This link joins an underwater arm's elbow to its wrist, and houses the hydraulic motor that rolls the jaws. Datum: elbow pin's axis; x forward, y port, z along the pin.

Elbow: 16 mm pin in polymer bushes, 18 mm outside with 0.9 mm flanges, between plates 58 mm apart. Ram: an 8 mm pin in a 10 mm bush, 37 mm from the elbow at 46.5° to port, between cheeks 10.4 mm apart; it pushes 4,400 N.

Wrist: 76 × 56 mm. Its port plate seats at x = 74 on a 0.2 mm shim, with M6 bolts at y ±31, z ±20 and a 4 mm dowel at y 31.

Motor, 140 bar: 24 mm rotors in a 47 mm needle cup centred at y −2.8, 0.03 mm end play; the port plate's spigot enters 4 mm. Face O-ring: 1.5 mm cord. Rear shaft bush: 14 × 15 mm, on the x axis.

Four 5 mm hoses pass the elbow to the wrist's top. Sea water; 12 a year.

A motor in its own case would lengthen the arm, so the front of this link is the case. Aluminium 6061-T6, milled from a block and hard-anodised, keeps it light.

The rotor pocket is 47 mm across and 27.83 mm deep: 4 + 24 + 0.03, less the shim's 0.2. Front face, pocket, bush seat and dowel hole are finished in one set-up, so they stay parallel and in line. Behind the O-ring's seat the pocket's thinnest wall is 4.5 mm, where 14 MPa gives 14 × 23.5/4.5 = 73 MPa. Round the seat, which is 51.2 mm across, only 2.4 mm is left: 14 × 25.6/2.4 = 149 MPa if that rim stood alone, under the alloy's yield of 240 MPa. The O-ring's seat is 1.0 mm deep; with the shim that squeezes the cord by 20%.

Between the elbow's plates the link is 56 mm high, which leaves 0.2 mm of play after both flanges. The ram acts on a 10 mm tongue, where its push puts 4,400/(8 × 10) = 55 MPa on the bush.

Behind the motor the block narrows to a 22 mm heel. The space beside it, and a pocket above, let the hoses through. A zinc anode screws into the side; its thread is masked from the anodising, because the zinc protects the link only if it touches bare metal.

The model, in build123d:

```python
"""Forearm. The origin is on the elbow's pin; the hoses come up through the slot beside the heel. Its front block is the roll motor's housing."""

import math
from build123d import *

GAP = 58
PIN_D = 16
EYE_D = 10
LINK_H = GAP - 2
TONGUE = 10
ELBOW_LEVER = (37, 46.5)
FOREARM_L = 74
WRIST_W = 76
WRIST_BOLTS = [(x, y) for x in (-31, 31) for y in (-20, 20)]
ECCENTRIC = 2.8
ROTOR_L = 24
ROTOR_PLAY = 0.03
ROTOR_CUP = (47, 20)
ROTOR_SHIM = 0.2  # under the port plate; its thickness is chosen for each motor, and sets the rotors' end play
ROTOR_BUSH_D = 14
ROTOR_BUSH_L = (15, 8)
PORT_SPIGOT = 4
PORT_RECESS = 51.2
PORT_DOWEL = (31, 0)
FOREARM_BACK = 38
FOREARM_ANODE = (63, WRIST_W / 2, 10)
PITCH = {2.5: 0.45, 3: 0.5, 4: 0.7, 5: 0.8, 6: 1, 8: 1.25, 10: 1.5, 12: 1.75, 20: 1.5, 24: 1.5}
TAP_DRILL = {2.5: 2.05, 3: 2.5, 4: 3.3, 5: 4.2, 6: 5, 8: 6.8, 10: 8.5, 12: 10.2, 20: 18.5, 24: 22.5}
SEAL_SEAT = 1.2
LEAD_IN = 0.5
X, Y, Z = Vector(1, 0, 0), Vector(0, 1, 0), Vector(0, 0, 1)


def polar(r, angle):
    return r * math.cos(math.radians(angle)), r * math.sin(math.radians(angle))


def at(origin=(0, 0, 0), z=Z, x=None):
    """A place whose z axis points along z."""
    return Plane(origin, x_dir=x or (Y if abs(Vector(z).normalized().X) > 0.99 else X - Vector(z).normalized() * Vector(z).normalized().X), z_dir=z).location


def outline(corners, z=0):
    """A face through corners (x, y) or (x, y, radius)."""
    spots, ends = [Vector(c[0], c[1], z) for c in corners], []
    for k, (corner, p) in enumerate(zip(corners, spots)):
        if len(corner) < 3 or not corner[2]:
            ends.append((p,))
            continue
        a, b = (spots[k - 1] - p).normalized(), (spots[(k + 1) % len(spots)] - p).normalized()
        half, r = math.acos(a.dot(b)) / 2, corner[2]
        ends.append((p + a * (r / math.tan(half)), p + (a + b).normalized() * (r / math.sin(half) - r), p + b * (r / math.tan(half))))
    edges = []
    for here, after in zip(ends, ends[1:] + ends[:1]):
        edges += [Edge.make_three_point_arc(*here)] if len(here) > 1 else []
        edges += [Edge.make_line(here[-1], after[0])] if (here[-1] - after[0]).length > 1e-6 else []
    return Face(Wire(edges))


def oblong(x0, x1, y0, y1, r=0, z=0):
    return outline([(x0, y0, r), (x1, y0, r), (x1, y1, r), (x0, y1, r)], z)


def section(corners):
    """A turned profile from corners (diameter, z) or (diameter, z, radius)."""
    return outline([(c[0] / 2, *c[1:]) for c in corners]).moved(Plane.XZ.location)


def pad(faces, height, mode=Mode.ADD):
    extrude(faces, height, dir=Z, mode=mode)


def pocket(faces, height):
    pad(faces, height, Mode.SUBTRACT)


holes = []  # each hole as it is cut, for the machines' programs


def bore(points, way, corners, **sizes):
    holes.extend(dict(sizes, at=Vector(p), way=way) for p in points)
    cutter = Solid.revolve(section([(d, -depth) for d, depth in corners]), 360, Axis.Z)
    add([cutter.moved(at(p, -way)) for p in points], mode=Mode.SUBTRACT)


def drill(points, d, depth, way=-Z, head=None, sink=0, blind=False):
    """Plain holes. head: diameter and depth of a counterbore; sink: diameter of a 90 degree countersink."""
    mouth = [(head[0], 0), head, (d, head[1])] if head else [(sink, 0), (d, (sink - d) / 2)] if sink else [(d, 0)]
    bore(points, way, [(0, 0), *mouth, (d, depth), (0, depth + 0.3 * d * blind)], d=d, depth=depth, head=head, sink=sink, blind=blind)


def tap(points, d, depth, way=-Z, through=False):
    """Tapped holes; a blind one is drilled three pitches deeper than its thread."""
    core, deep = TAP_DRILL[d], depth + 3 * PITCH[d]
    bore(points, way, [(0, 0), (d, 0), (d, depth), *([(0, depth)] if through else [(core, depth), (core, deep), (0, deep + 0.3 * core)])],
         d=core, depth=depth if through else deep, tap=d, tap_depth=depth, blind=not through)


def lead_in(spot, d, way):
    """A chamfer on the mouth of a bore."""
    bore([spot], way, [(0, 0), (d + 2 * LEAD_IN, 0), (d, LEAD_IN), (0, LEAD_IN)], d=d, lead=True)


def rod(d, start, way, length, mode=Mode.ADD):
    add(Solid.make_cylinder(d / 2, length, Plane(start, z_dir=way)), mode=mode)


def blend_corners(part, radius):
    """Rounds the sharp upright inside corners, as the cutter leaves them."""
    solid, inside = part.part, []
    for edge in part.edges().filter_by(GeomType.LINE).filter_by(Axis.Z):
        around = [solid.is_inside(edge @ 0.37 + Vector(*polar(0.3, 7 + 10 * k))) for k in range(36)]
        inside += [edge] * (19 < sum(around) < 36)
    fillet(inside, radius)


def pivot_bore():
    drill([(0, 0, LINK_H / 2)], PIN_D + 2, LINK_H)
    for s in (-1, 1):
        lead_in((0, 0, s * LINK_H / 2), PIN_D + 2, Z * -s)


FOREARM_FACE = FOREARM_L - ROTOR_SHIM
ROTOR_FLOOR = -PORT_SPIGOT - ROTOR_L - ROTOR_PLAY  # from the port plate's seating face
ROTOR_SEAT = ROTOR_FLOOR - ROTOR_BUSH_L[0] - 1  # the flat floor of the rear bush's seat, which stops the shaft

w, (lx, ly), heel, back = WRIST_W / 2, polar(*ELBOW_LEVER), 11, FOREARM_BACK
with BuildPart() as part:
    pad(outline([(FOREARM_FACE, -w), (FOREARM_FACE, w), (52, w, 3), (back, 22, 3), (back, heel, 6.5), (-heel, heel, heel), (-heel, -heel, heel), (back, -heel, 9), (back, 7 - w, 9), (0, 7 - w, 3), (0, -w, 3)], -LINK_H / 2), LINK_H)
    pad(outline([(lx - 6, heel - 2), (56, heel - 2), (56, ly), (lx + 4, ly + 9, 12), (lx - 10, ly + 8, 8), (lx - 8, ly - 6, 8)], -TONGUE / 2), TONGUE)
    blend_corners(part, 3.5)
    pocket(oblong(heel + 1, back, 7 - w, w, 6.5, z=heel), LINK_H)
    pivot_bore()
    drill([(lx, ly, TONGUE / 2)], EYE_D, TONGUE)
    # The rotors' pocket lies off the roll's axis; the shim makes up its depth and that of the O-ring's seat
    drill([(FOREARM_FACE, -ECCENTRIC, 0)], ROTOR_CUP[0], -ROTOR_FLOOR - ROTOR_SHIM, -X, head=(PORT_RECESS, SEAL_SEAT - ROTOR_SHIM))
    rod(ROTOR_BUSH_D, (FOREARM_L, 0, 0), -X, -ROTOR_SEAT, Mode.SUBTRACT)
    drill([(FOREARM_FACE, *PORT_DOWEL)], 4, 7, -X, blind=True)
    tap([FOREARM_ANODE], 4, 7, -Y)
    tap([(FOREARM_FACE, x, y) for x, y in WRIST_BOLTS], 6, 13, -X)

result = part.part
```
